The camera of a drone's gimbal has to be fixed to the motor that tilts it, and must come off without opening the camera. An adapter between the two is needed, 100 a year.

Positions are from the tilt axis:

- Motor: 38 mm across; four M2.5 threads on a 22 mm circle in its turning face; a hub 12 mm across that stands 3 mm proud.
- Camera case: a flat side 58 mm high and 98 mm long, with a 29 mm round opening on the axis. Four M2.5 threads sit at the corners of a rectangle, 48 mm along the case and 32 mm high.
- The camera weighs 0.35 kg with its middle 33 mm from the case's side. At 19 g in a hard landing that is 65 N, or 2.2 N·m.
- The gimbal's width matters, so keep the two close together.
- Light rain.

The motor's screws must go in from the camera's side, but the case is closed. The adapter solves this in two steps: it is first screwed to the motor, then the case is screwed to it from outside. The motor screws' heads sit in the case's 29 mm opening, and the outer screws, 29 mm from the axis, clear the 38 mm motor.

A flat plate is enough: 6061, laser-cut and anodised, 58 × 44 × 2 mm, with 5 mm corner radii. That leaves 5 to 6 mm from the outer screws to the edge.

The 2.2 N·m act as 67 N on each pair of outer screws, 32 mm apart. That is 34 N on each screw, and the nearest motor screw is 18 mm away, on a slant. Across that slant, about 22 mm of plate carries the bending, from the long edge to the middle line, less the motor screw's hole: 34 × 18 / (22 × 2²/6) = 42 MPa. 6061-T6 yields at about 240 MPa. It could be thinner for strength, but 2 mm keeps it stiff and adds little width.

A 12.3 mm hole centres it on the motor's hub.

The model, in CadQuery:

```python
"""Side plate."""

import cadquery as cq

THREAD = {2.5: (0.45, 2.05, 2.9), 3: (0.5, 2.5, 3.4), 4: (0.7, 3.3, 4.5), 5: (0.8, 4.2, 5.5)}
M25_CLEAR = THREAD[2.5][2]
GM_OUT_CIRCLE = 22
GM_HUB = (12, 3)
HUB_HOLE = GM_HUB[0] + 0.3
SIDE_PLATE = (58, 44, 2)
SIDE_SCREWS = (48, 32)

result = (
    cq.Workplane("XY")
    .box(*SIDE_PLATE, centered=(True, True, False))
    .edges("|Z")
    .fillet(5)
    .cut(cq.Workplane("XY").circle(HUB_HOLE / 2).extrude(SIDE_PLATE[2]))
    .cut(cq.Workplane("XY").rarray(*SIDE_SCREWS, 2, 2).circle(M25_CLEAR / 2).extrude(SIDE_PLATE[2]))
    .cut(
        cq.Workplane("XY")
        .polarArray(GM_OUT_CIRCLE / 2, 45, 360, 4)
        .circle(M25_CLEAR / 2)
        .extrude(SIDE_PLATE[2])
    )
)
```
